A monitor's latching mains switch has to be held behind its front key and kept from touch. Take the switch's axis and the front face of the cabinet's upright web as datum. The switch's mounting face must lie 35.5 mm ahead of the web. It is a 14 × 34 mm steel bracket with M3 threads 26 mm apart, one above and one below the axis. The body behind it is 16 × 19 mm, and the solder tags end 31 mm behind the mounting face.

A 3.3 mm square plunger points forward, and the shaft on it comes to 40 mm ahead of the web when pushed. The web has a 16 × 32 mm slot for the lead, and holes for 3 mm tapping screws 28 mm above and below the axis. The tube's band is 23.6 mm to one side, the cabinet wall 16.5 mm to the other. Pushes reach 10 N at 230 V; flame class V-0; 20,000 a year.

A cup that opens toward the web does both jobs: its floor holds the switch, and its walls with the web enclose the live tags. ABS V0 insulates, and the cup leaves a simple mould without side cores.

The cup is 27 × 43 mm at the web with 2.5 mm walls, which fits between tube and cabinet. Inside, 22 × 38 mm at the mouth leaves room for the bracket. The floor's front face is 38 mm ahead of the web, so the shaft stays 2 mm away at full stroke. A 6 mm hole passes the plunger, whose diagonal is 4.7 mm. The tags end 4.5 mm before the web, in front of the slot for their lead.

Two ears, 12 mm wide and 2.5 mm thick, lie flat on the web and take its screws. The switch's own screws go through the floor from the front. Corners are rounded inside and out to keep the wall even.

CAD program (CadQuery, mm):

```python
"""Switch cover.

The y axis is the switch's axis and points to the rear; the web's front face is at y = 100, and z is up.
"""

import cadquery as cq

DRAFT = 0.6
WEB_Y = 100
CUP, CUP_Y, CUP_WALL, CUP_EARS, SWITCH_PITCH = (27, 43), 62, 2.5, 56, 26


def depth(y):
    """The sketch plane at depth y, seen from the front."""
    return cq.Workplane("XZ", origin=(0, y, 0))


def less(size, wall):
    return size[0] - 2 * wall, size[1] - 2 * wall


def block(y0, y1, size, corner, draft=DRAFT, blend=0):
    """A rounded block of that size at depth y0, narrowing toward y1, where its edges are rounded by blend."""
    outline = cq.Sketch().rect(*size).vertices().fillet(corner)
    body = depth(y0).placeSketch(outline).extrude(y0 - y1, taper=draft)
    if blend:
        body = body.faces("<Y").edges().fillet(blend)
    return body


cover = block(WEB_Y, CUP_Y, CUP, 4.5, blend=1.5 * CUP_WALL)
cover = cover.union(block(WEB_Y, WEB_Y - CUP_WALL, (12, CUP_EARS + 10), 4))

# the two corners between the ears and the cup
ear_y = WEB_Y - CUP_WALL
cover = cover.edges(
    cq.selectors.BoxSelector((-6, ear_y - 0.1, -CUP[1] / 2 - 0.5), (6, ear_y + 0.1, CUP[1] / 2 + 0.5))
).fillet(CUP_WALL / 2)

cover = cover.cut(block(WEB_Y, CUP_Y + CUP_WALL, less(CUP, CUP_WALL), 2, blend=CUP_WALL / 2))
cover = (
    cover.copyWorkplane(depth(CUP_Y))
    .pushPoints([(0, k * pitch / 2) for k in (-1, 1) for pitch in (CUP_EARS, SWITCH_PITCH)])
    .hole(3.4)
)
cover = cover.copyWorkplane(depth(CUP_Y)).hole(6)

result = cover
```
